The head of a length stop, 10 a year. It sits on the upper end of an M8 threaded rod, and the user turns rod and head together by hand to set a machine's stroke. A thin M8 nut, 4 mm high, locks up against it from below.

On top it carries a polyurethane disc, 10 mm across and 3 mm thick, which strikes a fixed block at the end of each stroke. The blow is 450 N along the rod. A 4 mm valve plunger, which comes through a 4.5 mm hole in the block, also lands on the disc's middle, so the disc must stay centred and square.

Datum is the disc's striking face on the rod's axis. The side of the drive's body runs parallel to the rod, 8 mm from the axis. At the longest setting, the next fixed nut lies 31 mm below the datum; head and lock nut have to fit above it.

Hands are waxy, and the machine cycles 2,000 times an hour.

With the drive's side 8 mm from the axis, I make the head 14 mm across. It clears by 1 mm and is still large enough to turn by finger. The outside takes a knurl against waxy hands.

It is turned from 303 stainless bar, which cuts cleanly and doesn't rust under handling. A recess of 10.2 mm, 1 mm deep, centres the disc and lets 2 mm stand out, so the disc strikes and not the rim. Less the plunger's hole in the block, the blow spreads over 62.6 mm²: 7.2 N/mm².

The head is 19 mm long. With 2 mm of disc above and the 4 mm nut below it takes 25 of the 31 mm. The M8 thread enters from below, 10 mm deep, for 8 mm of rod. The drill's point ends about 2 mm under the recess, so the disc has a closed floor. Both ends have a 0.3 mm chamfer.

The gap between disc and block can pinch a finger as it closes, with 188 N from the drive, and nothing on the head prevents that. So I ask the designer of the machine's frame for a clear guard, held by screws, which closes off the disc's 100 mm of travel at the front, side and back. It runs down to the machine's base, so that no hand comes in from below, and leaves no gap through which a finger reaches the disc. Its side wall stands 30 mm from the rod's axis: the head takes 7 mm of that, and the air fittings nearby reach out to 26 mm. The machine doesn't run without this guard. It comes off, and the head is turned, only with the air off and vented. The head needs no change for it, and the model below is the head alone.

CAD program (OpenSCAD, mm):

```openscad
// Stop head. Origin: the middle of its lower face, 21 mm below the disc's striking face.
// Bonded on its rod, and locked by a nut. Its buffer lands squarely on the stop block,
// and presses the top valve's plunger flush.

$fn = 96;
eps = 0.01;

PITCH = 1.25;  // M8
TAP_DRILL = 6.8;
SMALL_EDGE = 0.3;
STOP_HEAD_D = 14;
STOP_HEAD_L = 19;
STOP_HEAD_GRIP = 8;
BUFFER_SEAT_D = 10.2;
BUFFER_SEAT = 1;

// A tapped hole, which runs up from the origin and ends in a drill point.
module tapped(size, depth, spare = 3) {
    drill_depth = depth + spare * PITCH;
    rotate_extrude()
        polygon([
            [0, -eps],
            [size / 2, -eps],
            [size / 2, depth],
            [TAP_DRILL / 2, depth],
            [TAP_DRILL / 2, drill_depth],
            [0, drill_depth + TAP_DRILL / 2 / tan(59)]
        ]);
}

// The outside of a turned length, chamfered at both ends.
module barrel(d, l, edge) {
    rotate_extrude()
        polygon([
            [0, 0],
            [d / 2 - edge, 0],
            [d / 2, edge],
            [d / 2, l - edge],
            [d / 2 - edge, l],
            [0, l]
        ]);
}

difference() {
    barrel(STOP_HEAD_D, STOP_HEAD_L, SMALL_EDGE);  // its knurl is left plain

    // stop rod
    tapped(8, STOP_HEAD_GRIP + 2);

    // buffer seat
    translate([0, 0, STOP_HEAD_L - BUFFER_SEAT])
        cylinder(d = BUFFER_SEAT_D, h = BUFFER_SEAT + eps);
}
```
